Please design the dark pane behind the eye window of a robot figure's face. It should look like black glass, and nothing behind it needs to be seen.

From the middle of the head at ear height, the window reaches 59 mm to each side, 29 mm up and 52 mm down. The face's inner surface is 96 mm ahead of that point in the middle and curves back by about 13 mm at the window's sides. Down the middle it is nearly straight, but beside the window's lower part it falls away toward the jaw.

The pane goes in from behind, through a free passage 130 mm wide and 94 mm high, and has to stay put when a visitor presses it with a finger. Indoor use, two a year.

Smoked acrylic has the gloss and the depth of black glass without paint. The face curves, so a flat pane would touch it only in places. I vacuum-form a 2 mm sheet to the face's inner surface, set back by 0.18 mm for the glue.

The pane is 128 mm wide and runs from 34 mm above ear height to 58 mm below it. That laps the window by about 5 mm all round, which is the bonding border. It still passes the 130 x 94 mm way in with 1 mm to spare on each side.

A finger pushes the pane inward, away from the window's edge, so the bond alone holds it. That is why the border goes all the way round. The edges are trimmed square and are hidden behind the face.

The model, in CadQuery:

```python
"""Visor. A formed pane, bonded behind the window."""

import math
import cadquery as cq

WALL = 3  # of the body's shells
BOND = 0.18
HEAD_PROFILE = (
    (0, 114), (50, 107), (94, 80), (121, 36), (126, -18), (107, -63), (67, -92), (18, -108), (-32, -121),
    (-64, -130), (-83, -132), (-90, -119), (-95, -80), (-99, -30), (-99, 20), (-91, 57), (-66, 87), (-34, 106),
)  # x, z in the middle plane
HEAD_HALF_WIDTH, HEAD_CROWN_R, EAR_FLAT_R = 96, 114, 61
VISOR_T, VISOR_HALF_WIDTH, VISOR_Z = 2, 64, (-58, 34)  # the pane behind the window


def sin(degrees):
    return math.sin(math.radians(degrees))


def steps(first, last, count):
    return [first + (last - first) * k / (count - 1) for k in range(count)]


def ring(points):
    """A loft's section that is one closed smooth curve."""
    curve = cq.Edge.makeSpline(
        [cq.Vector(*p) for p in points], periodic=True, parameters=list(range(len(points) + 1))
    )
    return cq.Wire.assembleEdges([curve])


def head_section(y, half, inset):
    """Across the head at y: the middle profile shrinks to the ear's circle as a sphere would."""
    sphere = lambda v: math.sqrt(HEAD_CROWN_R**2 - (v * HEAD_HALF_WIDTH / half) ** 2)
    share = max((sphere(y) - sphere(half)) / (sphere(0) - sphere(half)), 0)
    points, flat = [], EAR_FLAT_R + inset / 3
    for x, z in HEAD_PROFILE:
        r = math.hypot(x, z)
        jaw = max(-x - z - 100, 0) / 110  # the jaw narrows sooner than the crown
        radius = flat + (r - inset - flat) * share ** (1 + 0.4 * jaw)
        points.append((x * radius / r, y, z * radius / r))
    return ring(points)


def head_body(inset=0):
    half = HEAD_HALF_WIDTH - 2 * inset
    sections = [head_section(half * sin(t) / sin(56), half, inset) for t in steps(-56, 56, 13)]
    return cq.Workplane(obj=cq.Solid.makeLoft(sections))


def behind_visor():
    """The pane's inner face: shrunk and set back, which leaves an even wall."""
    return head_body(WALL + BOND + 0.4 * VISOR_T).translate((0.6 * VISOR_T, 0, 0))


low, high = VISOR_Z
visor = (
    cq.Workplane("XY", origin=(-100, 0, (low + high) / 2))
    .box(100, 2 * VISOR_HALF_WIDTH, high - low)
    .intersect(head_body(WALL + BOND))
    .cut(behind_visor())
)

result = visor
```
